At each end of a permanent-magnet rotor there must be some metal that can be drilled away to balance it, for speeds up to 5000 rpm and a rotor at 120 °C; that makes 24,000 a year. It goes on a steel shaft ground to 25.035 h5, against the end of a rotor core 43.4 across, whose magnets lie between radius 20 and 23.6. There are 4 mm between the core and the shaft's collar, and the rotor is later pushed through a 49 mm bore. The ring beside the collar can only come from the shaft's other end, over the knurl, 25.2 across, that drives the core.

Steel beside the magnets' ends would short part of their flux, so the ring is aluminium. 6061-T6 has the strength for a press fit, and turning from tube holds the bore to H7.

Aluminium grows more than the shaft: over 100 K the grip falls by 11.4e-6 × 25 × 100 = 0.029 mm. At the end away from the collar I bore it 24.965, for 0.07 mm of interference. With the bore 0.021 large and the shaft 0.009 small, 0.011 mm is left when hot. At full grip the hoop stress stays below 70,000 × 0.07 / 25 = 196 MPa, under the alloy's yield of about 275.

The ring fills the 4 mm of length. Its 44 mm outside gives drilling room at a useful radius, laps the magnets' ends by up to 1.5 mm inside its chamfer and passes the 49 bore. Chamfers of 0.5 mm lead it on.

The collar's ring has a bore of its own, 25.3 H7, which passes the knurl with 0.1 mm to spare. The knurl is 25.2 − 24.965 = 0.235 mm larger than the other ring's bore: a stretch of 0.9%, where the alloy yields at about 0.4%, so the knurl would score and stretch that bore and spoil the grip. Heating the ring to clear it would take some 400 K, which ruins the T6 temper. The other ring can't share the larger bore, since the core has to pass over its seat.

I ask the shaft's designer for a seat of 25.37 h5 under the collar's ring, 3.5 mm long from the collar, so that it ends 0.5 mm short of the core. That keeps the 0.07 mm of interference, and with it the grip when hot. On a seat left at 25.035 the collar's ring would be 25.3 − 25.035 = 0.265 mm loose, so none may be made before the shaft is given the larger one. Of the 24,000 rings, 12,000 have each bore; the program builds both, and its result is the collar's.

CAD program (build123d, mm):

```python
"""Balance ring."""

from build123d import *

LEAD_IN = 0.5
CORE_GRIP, RING_GRIP = 0.035, 0.07  # of the rotor's core, and of the aluminium rings, which lose 0.03 when hot
CORE_SEAT_D, COLLAR_SEAT_D = 25, 25.37  # the collar's ring has a larger seat, so that its bore passes the knurl, 25.2 across
BALANCE_D, BALANCE_T, BALANCE_BORE = 44, 4, CORE_SEAT_D + CORE_GRIP - RING_GRIP
COLLAR_BORE = COLLAR_SEAT_D - RING_GRIP
ON_BASE = (Align.CENTER, Align.CENTER, Align.MIN)

def balance_ring(bore):
    with BuildPart() as ring:
        Cylinder(BALANCE_D / 2, BALANCE_T, align=ON_BASE)
        Hole(bore / 2)
        chamfer(ring.edges().filter_by(GeomType.CIRCLE), LEAD_IN)
    return ring.part


far_ring = balance_ring(BALANCE_BORE)  # at the end away from the collar
result = balance_ring(COLLAR_BORE)  # beside the collar
```
